Flame rising from a stove's firebox must not strike the thin floor of the oven above it. Design the shield between them. It also holds up the rear of the oven box.

Datum: middle of the upper face of the ledge that it lies on. The ledge surrounds an opening 466 mm wide and 364 deep. Front and rear walls limit the room to y ±194. Four stops, 6 mm high, have their inner faces at x ±174, near y ±191. The oven's underside is 51 mm above the datum; the box is 370 mm wide and reaches back to y 132. Its front end is screwed to the wall.

Gas must pass at both sides, with at least 133 cm² in total. Count on 90 N from the box and a dish, all at the rear. It must drop in from above and be free to grow. 2,000 a year.

Lying loose on the ledge, a plain plate can grow without pushing anything. It is 382 mm long, lapping the ledge by 9 mm at front and rear, and its ends are 344 mm wide, 2 mm clear of the stops at each side. A plate of that width throughout is 26 mm narrower than the oven, and flame rising past its edges strikes a strip of the floor 13 mm wide along each side. So over y ±178, between the stops, it is 378 mm wide, 4 mm beyond the box at each side. Beside it 44 mm stays open over 364 mm, about 160 cm² a side, less 15 for the two screw bosses that stand there.

Two tabs, 40 mm wide, are bent up in notches in its side edges at y 100. They end 51 mm up, under the oven's floor and close to its side walls, where the box is stiff. For that their bends start at x ±172, the root of the notches. Each notch is 46 mm wide, so that a 40 mm die fits into it. Flame can still reach the floor through small gaps: 3.5 mm beside each tab, 3 mm at its ends and 4 mm at the front stops, together under 3 cm² a side.

I use 4.76 mm S235 plate, laser cut and bent round its own thickness. With 90 N at the tabs, 86 mm from the rear support, the bending moment is 90 × 86 × 286 / 372 = 5,950 Nmm, and the stress between the notches 5,950 / (344 × 4.76² / 6) = 4.6 MPa. That is very little, on purpose: steel in flame keeps only a fraction of its strength, and scale eats into it.

CAD program (CadQuery, mm):

```python
"""Oven guard."""

import math

import cadquery as cq

HALF_D = 200
PLATE = 6
BELT_Z = 672
LEAF, THIN, MID, THICK, GUARD_T = 0.76, 1.21, 1.9, 3.04, 4.76
BEND_R = {LEAF: 3.2, THIN: 1.2, MID: 1.9, THICK: 2.5, GUARD_T: 4.76}
OVEN_FOOT = 729
SHIELD_HALF = 172
SHIELD_TAB_Y = 100
WIDE_HALF, WIDE_Y = 189, 178  # between the stops
NOTCH_W = 46


def flat(t):
    """What a bend takes off an outside size of sheet t."""
    return BEND_R[t] + t


def flange(x, y, width, height, t):
    """A square bend and its leg, folded up from a sheet edge at x, with its middle at y."""
    k, r = flat(t), BEND_R[t]
    c = math.sqrt(0.5)
    return (
        cq.Workplane("XZ", origin=(x, y, 0))
        .moveTo(0, 0)
        .threePointArc((k * c, k - k * c), (k, k))
        .lineTo(k, height)
        .lineTo(r, height)
        .lineTo(r, k)
        .threePointArc((r * c, k - r * c), (0, t))
        .close()
        .extrude(width / 2, both=True)
    )


plate = (
    cq.Workplane("XY")
    .rect(2 * SHIELD_HALF, 2 * (HALF_D - 9))
    .extrude(GUARD_T)
    .edges("|Z")
    .fillet(5)
)

# between the stops the plate is wider than the oven, with notches for the tabs
plate = plate.union(
    cq.Workplane("XY")
    .rect(2 * WIDE_HALF, 2 * WIDE_Y)
    .extrude(GUARD_T)
    .edges("|Z")
    .fillet(5)
).cut(
    cq.Workplane("XY")
    .pushPoints([(-WIDE_HALF, SHIELD_TAB_Y), (WIDE_HALF, SHIELD_TAB_Y)])
    .rect(2 * (WIDE_HALF - SHIELD_HALF), NOTCH_W)
    .extrude(GUARD_T)
)

# tabs that carry the back of the oven
tab = flange(SHIELD_HALF, SHIELD_TAB_Y, 40, OVEN_FOOT - BELT_Z - PLATE, GUARD_T)

result = plate.union(tab).union(tab.mirror("YZ"))
```
